This is the top of a desk keypad's case; it guides all 23 keys. Datum: case centre, z from the desk, mm.

Tray: cavity 88×147, R8; lip ledges z 11.8; floor z 3; rear slot 7 wide.
Keys 16×16: x ±9.75, ±29.25; y 22.5, 3, −16.5, −36, −55.5. Rear row 16×12, y 42.3. Enter 16×35.5 at (29.25,−45.75), replacing two.
Each: roof z 18.8, travel 2.5, stem 7.2×6.8, barbs on ±x catching at z 9.1.
Dome feet: 12.4 across, z 4.05.
Enter's 1 mm wire: back x −5.6, z 12.6 from Enter's centre; arms 8.5 long towards +x; feet y ±9.5–15.
Contact bar (−3,52.5), top z 5.25; board top z 4.075, contacts along y 58; 3 mm lamp (−16.5,60).
Cable collar 6×6×3: x 26.5, z 8.8, shoulder y 73.3; neck 4.4, cable 3.2 across.
Screws 2.2×8 from below: (−11,58), (17,58), (±19.5,12.75), (±19.5,−26.25), (±19.5,−68).
Loads: 10 N per key, 50 N thumb, 40 N cable pull. Yearly: 200,000.

One ABS moulding does all of this, in a straight-pull injection mould. The ledges are formed through the open wells, and windows under the wire's two keepers let the mould form those too.

- The panel is 1.5 mm thick, with a lip down to the tray's ledges.
- Each key has a pocket 0.3 mm clear all round. Its well has 0.1 mm of play a side at the mouth and tops out at z 16.3, which stops the roof after 2.5 mm.
- A collar below each well, 12.9 mm inside at its foot, stands on the sheet round the dome's foot and passes key loads down.
- In Enter's pocket, V-notched rests hold the wire while the cap is pressed on. Landings 0.2 mm below the lowered skirt catch a tilted key.
- One rib backs the board over its contacts; another pushes the contact bar down by 0.4 mm.
- Bosses of 4.6 mm with 1.8 mm pilots take the screws.
- A tongue closes the cable slot, and a fork backs the collar. With the tray wall's lean of 1°, the tongue's inner face would catch the mould's core by 0.05 mm over the 3 mm from the lip to its foot. So it leans outwards by 0.5° instead, and at the foot it stands 0.2 mm behind the collar's shoulder.

The model, in FreeCAD:

```python
"""Upper housing."""

import FreeCAD as App
import Part
from FreeCAD import Vector
from math import radians, sin, tan

WIDTH, LENGTH, CORNER = 91, 150, 9.5
WALL, EDGE_R, SEAM = 1.5, 1, 0.25  # the tray's rim shows round the panel
RIB, ROOT_R, DRAFT, FINE_DRAFT = 1.2, 0.3, 1, 0.5
BASE_Z, RIM_Z, TOP_Z = 0.8, 16, 16.5  # tray's underside, its rim, the panel's face
FLOOR = 2.2  # the flat floor backs the films
FLOOR_Z, PANEL_Z = BASE_Z + FLOOR, TOP_Z - WALL
PITCH = 19.5
CAP, SHORT_CAP, ENTER_CAP = 16, 12, 35.5
COLUMNS = [(i - 1.5) * PITCH for i in range(4)]
ROWS = [42.3] + [22.5 - i * PITCH for i in range(5)]
LAYOUT = [["home", "tab", "mail", "calculator"],
          ["num lock", "divide", "times", "backspace"],
          ["seven", "eight", "nine", "minus"],
          ["four", "five", "six", "plus"],
          ["one", "two", "three"],
          ["zero", "space", "point"]]
SHORT_KEYS = {name: (x, ROWS[0]) for name, x in zip(LAYOUT[0], COLUMNS)}
SQUARE_KEYS = {name: (x, y) for row, y in zip(LAYOUT[1:], ROWS[1:]) for name, x in zip(row, COLUMNS)}
ENTER = (COLUMNS[3], ROWS[4] - PITCH / 2)
KEY_SIZES = [(SHORT_CAP, list(SHORT_KEYS.values())), (CAP, list(SQUARE_KEYS.values())), (ENTER_CAP, [ENTER])]
FILM_T = 0.075
SPACER_T = 0.1
FILM_TOP = FLOOR_Z + 2 * FILM_T + SPACER_T
TAIL_X = 3
TAIL_Y = 58
FINGER_PITCH = 2
FINGERS_X = [TAIL_X + (i - 4.5) * FINGER_PITCH for i in range(10)]
LINK_X = (FINGERS_X[0] + FINGERS_X[3]) / 2
LINK_Y = 52.5
LINK_W = 8.4
SHEET_T = 0.8
BAR_H = 2
BAR_SQUEEZE = 0.4
CAP_R, CAP_EDGE_R, CAP_GAP = 1, 0.5, 0.3
STROKE = 2.5
SKIRT_Z = 15.8
ROOF_Z = 18.8
PLUNGER_X = 7.2
PLUNGER_Y = 6.8
HOOK_OUT = 2.9
CATCH_SLOPE = tan(radians(30))  # of barb and ledge: a pull of 10 to 20 N takes a cap off for cleaning
CUP_Z, POCKET_Z, WELL_Z = 6.9, 8.1, ROOF_Z - STROKE  # underside, pocket's floor, top of the well
CUP_WALL, WELL_WALL, MOUTH, PLAY = 0.95, 1.1, 0.25, 0.1
LEDGE_Z, LEDGE_H, LEDGE_W, LEDGE_LEAD = 9.1, 1, 3.6, 0.4
COLLAR_D, COLLAR_WALL = 15.2, 1.2
LANDING_W, LANDING_Y, LANDING_Z = 3, 16.9, SKIRT_Z - STROKE - 0.2  # under the ends of the long key
BOARD_Z = FLOOR_Z + FILM_T
BOARD_T = 1
BOARD_TOP = BOARD_Z + BOARD_T
LED_AT, LED_D = (-16.5, 60), 3
LED_FUNNEL = 0.8
WIRE_D = 1
WIRE_X, WIRE_Z, WIRE_SEAT = -5.6, 12.6, WIRE_D / 2 + PLAY
REST_Y, REST_FROM, REST_TO, REST_Z = 10.2, -8.7, -2.4, 12
KEEPER_Y, KEEPER_W, KEEPER_FROM, KEEPER_TO = 12, 2.4, 1.1, 4
BOSS_D = 4.6
PILOT_D = 1.8
BOARD_SCREWS = [(TAIL_X + x, TAIL_Y) for x in (-14, 14)]  # they clamp the board on the tail
FIELD_SCREWS = [(x, y - PITCH / 2) for y in (ROWS[1], ROWS[3]) for x in (-PITCH, PITCH)]
FRONT_SCREWS = [(x, -68) for x in (-PITCH, PITCH)]
CABLE_X, CABLE_D = 26.5, 3.2
CABLE_Z, SLOT_W = 8.8, 7
ANCHOR, ANCHOR_T, NECK_D = 6, 3, 4.4  # the collar that is moulded on the cable
ANCHOR_Y = 73.3  # its shoulder, at the inside of the rear wall
FORK_W, FORK_L, FORK_T, FORK_PLAY, FORK_LEAD = 9, 3.8, 1.2, 0.2, 0.5
LIP_Z = CABLE_Z + ANCHOR / 2  # the panel's lip comes down onto the collar


def polygon(points):
    return Part.makePolygon(points + points[:1])


def copies(body, places):
    return [body.translated(Vector(x, y, 0)) for x, y in places]


def drafted_rect(width, length, z, end, x_draft=FINE_DRAFT, y_draft=FINE_DRAFT):
    """A block that has its full size at z and narrows towards end."""
    height = abs(end - z)
    x, y = width / 2, length / 2
    x_end = x - height * tan(radians(x_draft))
    y_end = y - height * tan(radians(y_draft))
    block = Part.makeWedge(-x, 0, -y, -y_end, -x_end, x, height, y, y_end, x_end)
    block.Placement = App.Placement(Vector(0, 0, z), App.Rotation(Vector(1, 0, 0), 90 if end > z else -90))
    return block


def drafted(outline, z, end, draft=DRAFT):
    """A block with round corners that has its full size at z and narrows towards end."""
    width, length, radius = outline
    height = abs(end - z)
    radii = [radius, radius - height * tan(radians(draft))]
    if end < z:
        radii.reverse()
    parts = [drafted_rect(width, length - 2 * radius, z, end, draft, 0),
             drafted_rect(width - 2 * radius, length, z, end, 0, draft)]
    x, y = width / 2 - radius, length / 2 - radius
    for i, (corner_x, corner_y) in enumerate([(x, y), (-x, y), (-x, -y), (x, -y)]):
        foot = Vector(corner_x, corner_y, min(z, end))
        corner = Part.makeCone(radii[0], radii[1], height, foot, Vector(0, 0, 1), 90)
        corner.rotate(foot, Vector(0, 0, 1), 90 * i)
        parts.append(corner)
    return parts[0].fuse(parts[1:]).removeSplitter()


def case_outline(inset):
    return WIDTH - 2 * inset, LENGTH - 2 * inset, CORNER - inset


def cap_outline(length, grow=0):
    return CAP + 2 * grow, length + 2 * grow, max(CAP_R + grow, CAP_EDGE_R)


def edges_at(body, z):
    return [e for e in body.Edges if e.BoundBox.ZMin > z - 0.01 and e.BoundBox.ZMax < z + 0.01]


def nearest_edge(body, point):
    return min(body.Edges, key=lambda e: e.CenterOfMass.distanceToPoint(point))


def key_cup(length):
    """A key's pocket, the well that stands in it, and the collar below that rests round the dome's foot."""
    collar_z = FILM_TOP + SHEET_T
    cup = drafted(cap_outline(max(length, COLLAR_D - 2 * CUP_WALL), CAP_GAP + CUP_WALL), PANEL_Z, CUP_Z)
    cup = cup.cut(key_pocket(length))
    well = drafted((PLUNGER_X + 2 * (PLAY + WELL_WALL), PLUNGER_Y + 2 * (PLAY + WELL_WALL), WELL_WALL),
                   POCKET_Z, WELL_Z, FINE_DRAFT)
    cup = cup.fuse(well)
    cup = cup.makeFillet(ROOT_R, edges_at(cup, POCKET_Z))
    outer, inner = COLLAR_D / 2, COLLAR_D / 2 - COLLAR_WALL
    lean = (CUP_Z - collar_z) * tan(radians(DRAFT))
    section = [(inner, CUP_Z), (outer, CUP_Z), (outer - lean, collar_z), (inner + lean, collar_z)]
    collar = Part.Face(polygon([Vector(x, 0, z) for x, z in section])).revolve(Vector(0, 0, 0), Vector(0, 0, 1), 360)
    cup = cup.fuse(collar).cut(well_bore())
    top = max(cup.Faces, key=lambda f: f.CenterOfMass.z)
    mouth = min(top.Wires, key=lambda w: w.Length)
    return cup.makeChamfer(MOUTH, mouth.Edges)  # clears the plunger's root


def key_pocket(length):
    return drafted(cap_outline(length, CAP_GAP), TOP_Z, POCKET_Z)


def well_bore():
    """The room for the plunger, less the two ledges that the hooks catch."""
    face, back, top = HOOK_OUT + PLAY, PLUNGER_X / 2 + PLAY, LEDGE_Z + LEDGE_H
    upper_bore, lower_bore = [
        drafted_rect(PLUNGER_X + 2 * PLAY, PLUNGER_Y + 2 * PLAY, mouth, LEDGE_Z)
        for mouth in (WELL_Z, CUP_Z)]
    bore = upper_bore.fuse(lower_bore)
    points = [(face, LEDGE_Z), (back, LEDGE_Z - (back - face) * CATCH_SLOPE), (back, top), (face + LEDGE_LEAD, top),
              (face, top - LEDGE_LEAD)]
    for side in (1, -1):
        ledge = Part.Face(polygon([Vector(side * x, -LEDGE_W / 2, z) for x, z in points]))
        bore = bore.cut(ledge.extrude(Vector(0, LEDGE_W, 0)))
    return bore


def cable_slot(width):
    """The piece of the rear wall above the cable."""
    depth = RIM_Z - CABLE_Z
    foot = width / 2 - depth * tan(radians(DRAFT))
    points = [(-width / 2, RIM_Z), (width / 2, RIM_Z), (foot, CABLE_Z), (-foot, CABLE_Z)]
    section = Part.Face(polygon([Vector(CABLE_X + x, LENGTH / 2, z) for x, z in points]))
    return section.extrude(Vector(0, -2 * WALL, 0))


def fork_outline(inset):
    """A back plate with two cheeks, about the middle of the plate."""
    outer, inner = FORK_W / 2 - inset, FORK_W / 2 - FORK_T + inset
    front, back, end = inset - FORK_T / 2, FORK_T / 2 - inset, FORK_L - FORK_T / 2 - inset
    return [(-outer, front), (outer, front), (outer, end), (inner, end),
            (inner, back), (-inner, back), (-inner, end), (-outer, end)]


# panel and lip
upper = drafted(case_outline(WALL + SEAM), TOP_Z, LIP_Z)
upper = upper.makeFillet(EDGE_R, edges_at(upper, TOP_Z))
upper = upper.cut(drafted(case_outline(2 * WALL + SEAM), LIP_Z, PANEL_Z))
upper = upper.makeFillet(ROOT_R, edges_at(upper, PANEL_Z))

# a tongue closes the tray's cable slot, and a fork with two cheeks backs the cable's collar
# below the lip the tongue's inner face leans outwards, to free the mould's core
foot_y = LENGTH / 2 - WALL
lip_y = foot_y - (LIP_Z - CABLE_Z) * tan(radians(FINE_DRAFT))
step_z = TOP_Z - EDGE_R
section = [(LENGTH / 2 - (RIM_Z - CABLE_Z) * tan(radians(DRAFT)), CABLE_Z),
           (LENGTH / 2, RIM_Z),
           (foot_y, RIM_Z),
           (foot_y - (RIM_Z - step_z) * tan(radians(DRAFT)), step_z),
           (foot_y - WALL / 2, step_z),
           (foot_y - WALL / 2, LIP_Z),
           (lip_y, LIP_Z),
           (foot_y, CABLE_Z)]
tongue = Part.Face(polygon([Vector(CABLE_X - SLOT_W / 2, y, z) for y, z in section])).extrude(Vector(SLOT_W, 0, 0))
tongue = tongue.makeFillet(EDGE_R, [nearest_edge(tongue, Vector(CABLE_X, LENGTH / 2, RIM_Z))])
tongue = tongue.common(cable_slot(SLOT_W - 2 * SEAM))
neck = Part.makeCylinder(NECK_D / 2, 2 * WALL, Vector(CABLE_X, LENGTH / 2 - 2 * WALL, CABLE_Z), Vector(0, 1, 0))
upper = upper.fuse(tongue).removeSplitter().cut(neck)

fork_y, fork_z = ANCHOR_Y - ANCHOR_T - FORK_PLAY - FORK_T / 2, CABLE_Z - CABLE_D / 2
fork_inset = (PANEL_Z - fork_z) * tan(radians(FINE_DRAFT))
fork = Part.makeLoft([polygon([Vector(CABLE_X + x, fork_y + y, z) for x, y in fork_outline(inset)])
                      for z, inset in ((PANEL_Z, 0), (fork_z, fork_inset))], True, True)
fork = fork.makeChamfer(FORK_LEAD, [nearest_edge(fork, Vector(CABLE_X, fork_y + FORK_T / 2, fork_z))])
slot_r = (CABLE_D + FORK_PLAY) / 2
left, crown, right = [Vector(CABLE_X + x, fork_y - FORK_T, CABLE_Z + z)
                      for x, z in ((-slot_r, 0), (0, slot_r), (slot_r, 0))]
drop = Vector(0, 0, -CABLE_D)
slot = Part.Wire([Part.Arc(left, crown, right).toShape(),
                  Part.makePolygon([right, right + drop, left + drop, left])])
fork = fork.cut(Part.Face(slot).extrude(Vector(0, 2 * FORK_T, 0)))
upper = upper.fuse(fork)

# a cup for each key
for length, places in KEY_SIZES:
    upper = upper.cut(copies(key_pocket(length), places))
    upper = upper.fuse(copies(key_cup(length), places))

# keepers for the wire's feet, each over a window
reach, high = KEEPER_TO - KEEPER_FROM, POCKET_Z + 2 * WIRE_SEAT - CUP_Z
keepers = [Vector(ENTER[0] + KEEPER_FROM, ENTER[1] + y - KEEPER_W / 2, CUP_Z) for y in (-KEEPER_Y, KEEPER_Y)]
upper = upper.fuse([Part.makeBox(reach + RIB, KEEPER_W, high + RIB, corner) for corner in keepers])
upper = upper.cut([Part.makeBox(reach, KEEPER_W, high, corner) for corner in keepers])

# V-notched rests centre the wire and hold it up while its cap is pressed onto it
rest = drafted_rect(REST_TO - REST_FROM, RIB, POCKET_Z, REST_Z)
notch_z = WIRE_Z - STROKE - WIRE_D / 2 / sin(radians(45))
notch = Part.Face(polygon([Vector(ENTER[0] + WIRE_X + x, ENTER[1] - ENTER_CAP / 2, notch_z + z)
                           for x, z in ((0, 0), (CAP, CAP), (-CAP, CAP))])).extrude(Vector(0, ENTER_CAP, 0))
rests = copies(rest, [(ENTER[0] + (REST_FROM + REST_TO) / 2, ENTER[1] + y) for y in (-REST_Y, REST_Y)])
upper = upper.fuse([body.cut(notch) for body in rests])

# landings catch the long key's skirt when one end is leant on
landing_l = ENTER_CAP / 2 + CAP_GAP + CUP_WALL / 2 - LANDING_Y
landing = drafted_rect(LANDING_W, landing_l, POCKET_Z, LANDING_Z)
upper = upper.fuse(copies(landing, [(ENTER[0], ENTER[1] + side * (LANDING_Y + landing_l / 2)) for side in (-1, 1)]))

# one rib backs the board over the film's tail, another squeezes the dome sheet's bar
for at, length, end in [((TAIL_X, TAIL_Y), BOARD_SCREWS[1][0] - BOARD_SCREWS[0][0], BOARD_TOP),
                        ((LINK_X, LINK_Y), LINK_W + RIB, FILM_TOP + BAR_H - BAR_SQUEEZE)]:
    upper = upper.fuse(copies(drafted_rect(length, RIB, PANEL_Z, end), [at]))

# screw bosses stand on the board and on the tray's floor
for places, end in [(BOARD_SCREWS, BOARD_TOP), (FIELD_SCREWS + FRONT_SCREWS, FLOOR_Z)]:
    height = PANEL_Z - end
    lean = height * tan(radians(FINE_DRAFT))
    boss = Part.makeCone(BOSS_D / 2 - lean, BOSS_D / 2, height, Vector(0, 0, end))
    pilot = Part.makeCone(PILOT_D / 2, PILOT_D / 2 - lean, height, Vector(0, 0, end))
    upper = upper.fuse(copies(boss, places)).cut(copies(pilot, places))

# a funnel leads the lamp into its hole
led_r = LED_D / 2 + PLAY
section = [(0, 0), (led_r + LED_FUNNEL, 0), (led_r, LED_FUNNEL), (led_r, WALL), (0, WALL)]
funnel = Part.Face(polygon([Vector(LED_AT[0] + x, LED_AT[1], PANEL_Z + z) for x, z in section]))
upper = upper.cut(funnel.revolve(Vector(LED_AT[0], LED_AT[1], PANEL_Z), Vector(0, 0, 1), 360))

result = upper
Part.show(result)
```
